Above a 5 mm collar on a toy's main shaft, a second plate has to steady the feet of neck and head, since a child winds the toy by turning the head with up to 0.25 N m. Taking the shaft's axis as datum and y to the back, the shaft is a plus 13 mm across with 3 mm webs, its front arm cut away at this height to make room for the neck, the neck's foot is 14 mm wide from y = -6.5 to -1.5, and the head's is 10 mm wide from y = -11.5 to -6.5. The neck bridges the plate through a gap 20.25 mm wide and 3.25 mm high, the head's chin rests on top, and the yearly need is 20,000.

The gap under the neck sets two sizes: 3 mm of board, and a width of 20 mm. Laser-cut MDF gives both, and the neck then locks the plate down on the collar.

With this plate, the feet are held over 8 mm of height where the collar alone gives 5 mm, so the head rocks less when it is turned. The opening joins a plus for the shaft to two rectangles for the feet. They have 0.1 mm of play across the width, where turning would be felt, and 0.25 mm in thickness, so the pieces go in by hand.

About 3 mm of board remains beside the neck's foot and in front of the head's. The plate ends 9.5 mm behind the axis, which leaves 3 mm behind the shaft. Its corners are rounded to 4 mm in front and 3 mm at the back.

The part in CadQuery (millimetres):

```python
"""Chin plate. Lies on the collar, under the neck, here called the paddle; the chin is tenoned through it."""

import cadquery as cq

THIN = 3
THICK = 5
PLAY = 0.25                     # a slot over its tab
SNUG = 0.1                      # a push fit, and a hole over the cut edges that centre it
TAB = 20                        # width of the plate
HALF, WIDE = 6.5, 9.5
PADDLE_Y = -THIN / 2            # back of the paddle, from the main shaft
FACE_Y = PADDLE_Y - 2 * THICK   # face of the head
COLLAR_FRONT = FACE_Y - SNUG - THIN
TENON, CHIN_TENON = 14, 10      # feet of paddle and head, in chin plate and collar


def cross_hole(play=PLAY, end_play=SNUG):
    """The hole that keys a disc on a cross shaft; the strips' cut edges centre it."""
    length, width = 2 * HALF + end_play, THIN + play
    return cq.Sketch().rect(length, width).rect(width, length)


def neck_hole():
    """Goes over the main shaft, and takes the feet of paddle and head in front of it."""
    return (
        cross_hole()
        .push([(0, PADDLE_Y - THICK / 2)])
        .rect(TENON + SNUG, THICK + PLAY)
        .reset()
        .push([(0, FACE_Y + THICK / 2)])
        .rect(CHIN_TENON + SNUG, THICK + PLAY)
        .reset()
        .clean()
    )


plate = (
    cq.Workplane("XY")
    .center(0, (COLLAR_FRONT + WIDE) / 2)
    .rect(TAB, WIDE - COLLAR_FRONT)
    .extrude(THIN)
    .edges("|Z and <Y").fillet(4)
    .edges("|Z and >Y").fillet(3)
    .cut(cq.Workplane("XY").placeSketch(neck_hole()).extrude(THIN))
)

result = plate
```
